The last piece of a welding robot's arm: tools are screwed to it, and it turns with the last joint. One per robot, 40 a year.

Measured from the joint's output face, in mm:
- The output ring has four M5 threads on a 43 circle at 45, 135, 225 and 315 degrees, and a 3 mm dowel on the same circle at 0 degrees. A 24 mm spigot stands out 4 at its centre.
- The tool face is at 12 and follows ISO 9409-1-50-4-M6: a 31.5 centring bore, four M6 threads and a 6 mm pin hole on a 50 circle.
- The wrist behind is 99.6 across. The part should cover its open end without standing proud of it.
- A clip for the torch's hose needs a hold at the side.
- Load: 10 kg of tool, 70 N m peak about the axis.
- Tools must seat flat, so nothing but their locating pin may stand out of the tool face.

Two screw circles, 43 and 50 mm, nearly coincide, so the tool's pattern is turned by 22.5 degrees against the joint's. The M6 threads then fall between the M5 screws, with about 2 mm of metal left to their counterbores. The pin hole takes another gap, at 67.5 degrees.

The M5 heads are sunk 5.5 mm, below the tool face. Tightened to 6 kN each, the four screws hold 4 x 6,000 x 0.15 x 0.0215 = 77 N m by friction, just over the peak. The dowel only sets the angle.

The disc is 99 mm across and 12 mm thick, just inside the wrist's outline. From behind, a 24.06 mm hole centres it on the spigot; from the front, a 31.5 mm bore 6 mm deep centres the tool. An M5 thread in the rim takes the hose clip.

It is turned from 6061-T6 bar in two set-ups, which keeps the weight at the arm's end low. The holes are drilled afterwards.

The part in CadQuery (millimetres):

```python
"""Tool flange."""

import math
import cadquery as cq

flange_l = 160
seam = 1
j6_face = 147
tool_r = 49.5
tool_pcd = 50
tool_pilot = 31.5
tool_turn = 22.5
tool_pin = 6
PITCH = {3: 0.5, 4: 0.7, 5: 0.8, 6: 1, 8: 1.25, 10: 1.5, 12: 1.75, 16: 2, 24: 1.5}
CLEAR = {3: 3.4, 4: 4.5, 5: 5.5, 6: 6.6, 8: 9, 10: 11, 12: 13.5, 16: 17.5}

pilot = 12
link_r, link_count, link_m = 21.5, 4, 5
dowel = 3

tool_h = flange_l - j6_face - seam
clip_angle = math.radians(128)
clip_way = cq.Vector(math.cos(clip_angle), math.sin(clip_angle), 0)
clip_plane = cq.Plane(origin=clip_way * tool_r + cq.Vector(0, 0, 5), xDir=(0, 0, 1), normal=clip_way)


def make_tool_flange():
    body = (
        cq.Workplane("XY")
        .circle(tool_r)
        .extrude(tool_h)
        .faces(">Z")
        .workplane()
        .cboreHole(2 * (pilot + 0.03), tool_pilot, 6)
    )
    body = body.faces("<Z").edges().chamfer(0.5)
    body = body.faces(">Z").edges(cq.selectors.RadiusNthSelector(1)).chamfer(2)
    body = body.faces(">Z").edges(cq.selectors.RadiusNthSelector(0)).chamfer(0.5)

    body = (
        body.copyWorkplane(cq.Workplane("XY", origin=(0, 0, tool_h)))
        .polarArray(link_r, 180 / link_count, 360, link_count)
        .cboreHole(CLEAR[link_m], 9.5, 5.5)
        .polarArray(tool_pcd / 2, tool_turn, 360, 4)
        .hole(6)
        # Clocks a link on its cartridge; the screws carry the torque.
        .pushPoints([(link_r, 0)])
        .hole(dowel + 0.1)
        .polarArray(tool_pcd / 2, tool_turn + 45, 360, 1)
        .hole(tool_pin)
    )

    # in the rim, for a clip of the torch's hose pack
    # A blind thread is drilled two pitches deeper.
    return (
        body.copyWorkplane(cq.Workplane(clip_plane))
        .pushPoints([(0, 0)])
        .cboreHole(5 - PITCH[5], 5, 8, depth=8 + 2 * PITCH[5])
    )


result = make_tool_flange()
```
